Pupils should see the gears turn behind this cover, the wheel-side half of a small greased gearbox. Datum: output axis and the gearbox's inner face, x toward the motor, z toward the wheel. The other half meets it at z 8.8 with an outline from x −11.2 to 27.5, 22.4 high, and 3.85 mm spigots, 2.2 high and drilled for 2 mm screws, at (24.5, ±5.7). The 5.4 mm output shaft, collared up to z 17.25, presses sideways beyond the gears with 25 N. A 1.5 mm gear pin at x 11.17 ends at z 18.1; its gear ends at 16.7. Gears reach 9.3 mm from the output axis, 7.3 from the pin. The motor, 20 mm round, 25 long and with flats 15 apart, lies at z 8.8 with its face at x 27.5 and a 6 mm nose; a strap hooked near x 35 pulls it home with 10 N. M3 bolts pass at (20.5, ±8.75). The wheel's sleeve starts at z 20.1. Yearly need: 20,000.

Clear polycarbonate shows the gears and stands knocks. Some greases crack it where it is stressed, as round the bolts, so the gearbox must be filled with one sold as safe for polycarbonate. Moulding suits 20,000 a year, and parting on the motor's axis lets each half pull straight, with 1.2 mm walls.

The wall alone is a short bearing, so a 1 mm boss outside lengthens it. After the lead-in, 1.9 mm carries the shaft: 25 / (5.4 × 1.9) = 2.4 MPa. The boss ends at z 19.6, 0.5 mm short of the wheel's sleeve.

The pin's socket has its floor at z 18.4, so the pin never holds the halves apart. A second boss, 0.7 mm proud, leaves 0.9 mm of plastic over it. The socket's mouth is flared to gather a leaning pin.

Sockets of 4.05 mm take the spigots and align both halves. The motor's nose sits in a 6.05 mm seat, which fixes how deep its pinion meshes. A half cradle holds the motor's can, and a hook 1.1 mm high catches the strap.

The model, in FreeCAD:

```python
"""Outer case."""

import math
import FreeCAD as App
import Part
from FreeCAD import Vector

CASE_H, CASE_W, CASE_WALL, CASE_CORNER = 22.4, 18.6, 1.2, 4.5
CASE_NOSE, CASE_END = -11.2, 27.5
MOTOR_Z = 8.8  # the case parts in the plane of the motor's axis
BOLT_X, BOLT_PITCH, BOLT_HOLE = 20.5, 17.5, 3.3
BOLTS = [(BOLT_X, s * BOLT_PITCH / 2) for s in (-1, 1)]
CASE_SCREWS = [(24.5, s * 5.7) for s in (-1, 1)]
CASE_SCREW_Z, CASE_SPIGOT = 16.6, 2.2  # the spigots enter before the gear pin does
MOTOR_D = 20
MOTOR_FLATS = 15
CAN_L = 20
CAP_L = 5
MOTOR_BOSS = 6
MOTOR_PLAY = 0.2
MOTOR_BOSS_PLAY = 0.05  # the seat of the motor's nose sets the pinion's depth in the crown
COLLAR_L, CHEEK_W = 10.5, 13
CRADLE_W = 2 * MOTOR_Z
HOOK_X, HOOK = 35, (2, 6, 1.1)
SHAFT_D = 5.4
SHAFT_PLAY = 0.2
BEARING_BOSS = 1
MODULE = 0.5
CROWN_PINION, IDLER_WHEEL = (9, 0.45), (36, -0.45)
PIN_X = MODULE * (CROWN_PINION[0] + IDLER_WHEEL[0]) / 2 - 0.08  # closer, since the gears part by their bores' play under load
GEAR_PIN = 1.5
GEAR_PIN_L = 15.8
GEAR_PIN_Z = 2.3
GEAR_PIN_END_PLAY = 0.3  # between the floors of its two sockets
SECOND_Z = (10.4, 11.9, 13.6, 16.7)
END_PLAY = 0.12
DRAFT, LEAST_DRAFT, LEAD_IN = 0.7, 0.55, 0.3


def slant(height, angle=DRAFT):
    """What a drafted wall leans over that height."""
    return height * math.tan(math.radians(angle))


def discs(places, d, z, height):
    return [Part.makeCylinder(d / 2, height, Vector(x, y, z)) for x, y in places]


def drafted_discs(places, d, z, height, angle=DRAFT):
    """Round prisms from z upward that narrow away from it."""
    return [Part.makeCone(d / 2, d / 2 - slant(height, angle), height, Vector(x, y, z)) for x, y in places]


def mouths(places, d, z):
    """The lead-in chamfers of holes that run from z upward."""
    return drafted_discs(places, d + 2 * LEAD_IN, z, 1.5 * LEAD_IN, 45)


def drafted_block(bottom, top, z, height):
    """A block from z upward, centred across y; bottom and top: (low x, high x, half the width)."""
    x0, x1, y = bottom
    top_x0, top_x1, top_y = top
    block = Part.makeWedge(x0, 0, -y, -top_y, top_x0, x1, height, y, top_y, top_x1)
    block.rotate(Vector(0, 0, 0), Vector(1, 0, 0), 90)
    block.translate(Vector(0, 0, z))
    return block


def drafted_case(inset, height):
    """The case's outline, drafted upward from the parting plane."""
    x0, x1 = CASE_NOSE + inset, CASE_END - inset
    y = CASE_H / 2 - inset
    r = CASE_CORNER - inset
    lean = slant(height)
    corner_x, corner_y = x0 + r, y - r
    body = drafted_block((corner_x, x1, y), (corner_x, x1 - lean, y - lean), MOTOR_Z, height)
    nose = drafted_block((x0, corner_x, corner_y), (x0 + lean, corner_x, corner_y), MOTOR_Z, height)
    corners = []
    for side, turn in ((1, 90), (-1, 180)):
        centre = Vector(corner_x, side * corner_y, MOTOR_Z)
        corner = Part.makeCone(r, r - lean, height, centre, Vector(0, 0, 1), 90)
        corner.rotate(centre, Vector(0, 0, 1), turn)
        corners.append(corner)
    return body.multiFuse([nose] + corners).removeSplitter()


def motor_round(d, side_view):
    """A cylinder on the motor's axis, trimmed to a side view of (x, height above the axis)."""
    points = [Vector(x, -CASE_H, MOTOR_Z + h) for x, h in side_view]
    prism = Part.Face(Part.makePolygon(points + points[:1])).extrude(Vector(0, 2 * CASE_H, 0))
    cylinder = Part.makeCylinder(d / 2, 80, Vector(0, 0, MOTOR_Z), Vector(1, 0, 0))
    return cylinder.common(prism)


def motor_bed():
    start = CASE_END - slant(MOTOR_FLATS / 2)
    end = CASE_END + CAN_L + CAP_L + 1
    top = (MOTOR_FLATS + MOTOR_PLAY) / 2
    return motor_round(MOTOR_D + MOTOR_PLAY, [(start - slant(1), -1), (end, -1), (end, top), (start + slant(top), top)])


def case_half():
    """Gear room, bosses and the motor's cradle."""
    depth = CASE_W - MOTOR_Z

    # room
    boss_h = depth + 1
    boss_z = CASE_W - boss_h
    lean = slant(boss_h)
    bosses = [Part.makeCone(2.9 - lean, 2.9, boss_h, Vector(x, y, boss_z)) for x, y in BOLTS]
    bosses += [Part.makeCone(3.2 - lean, 3.2, boss_h, Vector(x, y, boss_z)) for x, y in CASE_SCREWS]
    wide = 5.5 / 2
    narrow = wide - lean
    for x, y in [(BOLT_X + 4, y * 1.05) for _, y in BOLTS] + [(CASE_END - 1, y) for _, y in CASE_SCREWS]:
        boss = drafted_block((-narrow, narrow, narrow), (-wide, wide, wide), boss_z, boss_h)
        boss.translate(Vector(x, y, 0))
        bosses.append(boss)
    room = drafted_case(CASE_WALL, depth - CASE_WALL)
    for boss in bosses:
        room = room.cut(boss)

    # cradle
    collar_end = CASE_END + COLLAR_L
    top = CRADLE_W / 2
    collar = motor_round(CASE_H, [(CASE_END - 0.5, 0), (collar_end, 0), (collar_end - slant(top), top), (CASE_END - 0.5, top)])
    cheeks = Part.makeBox(CAN_L + CAP_L, CHEEK_W, top, Vector(CASE_END, -CHEEK_W / 2, MOTOR_Z))
    hook = Part.makeBox(HOOK[0], HOOK[1], top + HOOK[2], Vector(HOOK_X - HOOK[0] / 2, -HOOK[1] / 2, MOTOR_Z))
    cradle = collar.multiFuse([cheeks, hook]).removeSplitter()

    # half
    half = drafted_case(0, depth)
    rim = [e for e in half.Edges if e.CenterOfMass.z > CASE_W - 0.01 and e.CenterOfMass.x < CASE_END - 1]
    half = half.makeFillet(0.6, rim)
    half = half.fuse(cradle)
    half = half.cut(room)
    half = half.cut(motor_bed())
    half = half.cut(Part.makeCylinder((MOTOR_BOSS + MOTOR_BOSS_PLAY) / 2, 1.9, Vector(CASE_END, 0, MOTOR_Z), Vector(-1, 0, 0)))
    for hole in drafted_discs(BOLTS, BOLT_HOLE, MOTOR_Z, depth, LEAST_DRAFT):
        half = half.cut(hole)
    return half


case = case_half()
pin_boss_z = SECOND_Z[3] + END_PLAY
bosses = discs([(PIN_X, 0)], 4, pin_boss_z, CASE_W + 0.7 - pin_boss_z)
bosses += discs([(0, 0)], SHAFT_D + 2.8, CASE_W, BEARING_BOSS)
for boss in bosses:
    case = case.fuse(boss)

holes = discs([(0, 0)], SHAFT_D + SHAFT_PLAY, 0, CASE_W + BEARING_BOSS + 1)
holes += discs([(PIN_X, 0)], GEAR_PIN + 0.1, GEAR_PIN_Z + GEAR_PIN_L + GEAR_PIN_END_PLAY - 3, 3)
holes += discs(CASE_SCREWS, 4, CASE_SCREW_Z, CASE_W - CASE_SCREW_Z)
holes += drafted_discs(CASE_SCREWS, 2.35, MOTOR_Z, CASE_SCREW_Z - MOTOR_Z, LEAST_DRAFT)
holes += discs(CASE_SCREWS, 4.05, MOTOR_Z, CASE_SPIGOT + 0.15)
holes += mouths([(0, 0)], SHAFT_D + SHAFT_PLAY, CASE_W - CASE_WALL)
holes += mouths([(PIN_X, 0)], GEAR_PIN + 0.1, pin_boss_z)
holes += mouths(CASE_SCREWS, 4.05, MOTOR_Z)
for hole in holes:
    case = case.cut(hole)

result = case.removeSplitter()
Part.show(result)
```
